Along the left side of a driverless carrier, seen from in front, runs a soft edge with a contact switch. This rail holds it and takes scrapes below it.

Depths are from the frame's face, lengths from the vehicle's middle:
- Rubber edge, centred 112.5 mm over the floor: two feet 4 mm thick, 51 mm across outside, behind grooves 2 mm wide with a 41 mm neck. Its back is 9 mm out; its pressing rib ends 12 mm out, and its outer face is 38 mm out.
- Ribbon switch, 15 × 5 mm, under that rib.
- The scrape face continues a band from 40 to 82 mm over the floor, 19.5 mm out.
- M5 threads in the frame at ±112, ±336 and ±560 mm; a cable grommet 11 mm across at 0; all are 112.5 mm over the floor.
- Front end at 625 mm; the rear rail's frame face is 635.5 mm back, at a right angle.
- Knocks of 5 J.
- 60 a year.

The rubber's feet need undercut slots over nearly 1.3 m. An extruded section has them from the die, so only sawing and drilling remain. 6063-T6 extrudes well in thin walls.

The upper half is an open C with 2 mm lips that hook into the rubber's grooves. Its middle web is 5 mm thick. That sinks an M5 countersunk head, so the ribbon switch lies flat over the screws, and it leaves 2 mm between switch and rib, so the edge doesn't trip at rest.

The lower half is a closed box with a 2 mm outer wall. It is stiff, and takes the scrapes of things lower than the rubber. Taller things meet the rubber first, which stands 18.5 mm further out.

A 13 mm hole clears the grommet and lets the switch's lead out. The front end is sawn square; the rear is mitred at 45°, with the outer face longer, to meet the rear rail.

CAD program (FreeCAD, mm):

```python
"""Left rail. x = 0 is the frame's face, and +x points outward; y = 0 is the vehicle's middle, and z = 0 lies 112.5 mm over the floor.
The right rail is drawn first, with its rear end at +y; mirrored, the left rail has its rear end at -y."""

import math

import FreeCAD as App
import Part
from FreeCAD import Vector

RIGHT = Vector(1, 0, 0)
REAR = Vector(0, 1, 0)
CLEAR = {3: 3.4, 4: 4.5, 5: 5.5, 6: 6.6, 8: 9, 10: 11}
BODY_Y = 625
COVER_T = 1.5
BAND_Z0 = 40
BAND_Z1 = 82
BAND_OUT = 18
RUBBER_Z0 = 85
RUBBER_Z1 = 140
RUBBER_Z = (RUBBER_Z0 + RUBBER_Z1) / 2
RAIL_WEB = 5
SIDE_RAIL_HOLES = (-560, -336, -112, 112, 336, 560)
PACKER_T = 12
GROMMET_ROOM = 13
FRAME_Y = BODY_Y - COVER_T
EDGE_Y = FRAME_Y + PACKER_T


def outline(points, r=0):
    """A polygon in x and z with corners of radius r; a point's third number is a radius of its own."""
    corners = [Vector(p[0], 0, p[1]) for p in points]
    n = len(corners)
    bends = []
    for i, corner in enumerate(corners):
        radius = points[i][2] if len(points[i]) > 2 else r
        if not radius:
            bends.append([corner])
            continue
        back = (corners[i - 1] - corner).normalize()
        ahead = (corners[(i + 1) % n] - corner).normalize()
        half = back.getAngle(ahead) / 2
        reach = radius / math.tan(half)
        middle = (back + ahead).normalize() * (radius / math.sin(half) - radius)
        bends.append([corner + back * reach, corner + middle, corner + ahead * reach])
    edges = []
    for i, bend in enumerate(bends):
        if len(bend) == 3:
            edges.append(Part.Arc(*bend).toShape())
        edges.append(Part.LineSegment(bend[-1], bends[(i + 1) % n][0]).toShape())
    return Part.Face(Part.Wire(edges))


def drill(d, depth, places):
    """Round holes, sunk from the outer side toward the frame."""
    return [Part.makeCylinder(d / 2, depth, p - RIGHT * depth, RIGHT) for p in places]


def countersink(m, depth, places):
    """Holes for ISO 10642 screws."""
    height = 0.62 * m
    heads = [Part.makeCone(m / 2, 1.12 * m, height, p - RIGHT * height, RIGHT) for p in places]
    return drill(CLEAR[m], depth, places) + heads


RUBBER_HALF = (RUBBER_Z1 - RUBBER_Z0) / 2


def mirrored_in_height(half):
    return [*half, *[(p[0], -p[1], *p[2:]) for p in half[::-1] if p[1]]]


def rail_section():
    """A C for the rubber's feet, over a closed rub rail."""
    h, sill, band, out = RUBBER_HALF, BAND_Z0 - RUBBER_Z, BAND_Z1 - RUBBER_Z, BAND_OUT + COVER_T
    slot = mirrored_in_height([(9, h - 7), (7, h - 7), (7, h - 2), (3, h - 2), (3, 12), (RAIL_WEB, 10)])
    section = outline([(0, sill), (0, h), (9, h), *slot, (9, band), (out, band, 3), (out, sill, 3)])
    hollow = outline([(3, sill + 2), (out - 2, sill + 2), (out - 2, band - 2), (3, band - 2)], r=1)
    return section.cut(hollow).Faces[0]


def mitred(section, y0, y1):
    """A profile along y; its end at y1 is mitred so that the outer face is the longer."""
    bar = section.translated(REAR * y0).extrude(REAR * (y1 - y0 + 50))
    wedge = Part.Face(Part.makePolygon([
        Vector(-1, y1 - 1, -100),
        Vector(60, y1 + 60, -100),
        Vector(-1, y1 + 60, -100),
        Vector(-1, y1 - 1, -100),
    ])).extrude(Vector(0, 0, 200))
    return bar.cut(wedge)


def rail_holes(places):
    screws = countersink(5, RAIL_WEB, [Vector(RAIL_WEB, y, 0) for y in places])
    return screws + drill(GROMMET_ROOM, RAIL_WEB, [Vector(RAIL_WEB, 0, 0)])


def make_right_rail():
    rail = mitred(rail_section(), -BODY_Y, EDGE_Y)
    for hole in rail_holes(SIDE_RAIL_HOLES):
        rail = rail.cut(hole)
    return rail


result = make_right_rail().mirror(Vector(0, 0, 0), REAR)
Part.show(result)
```
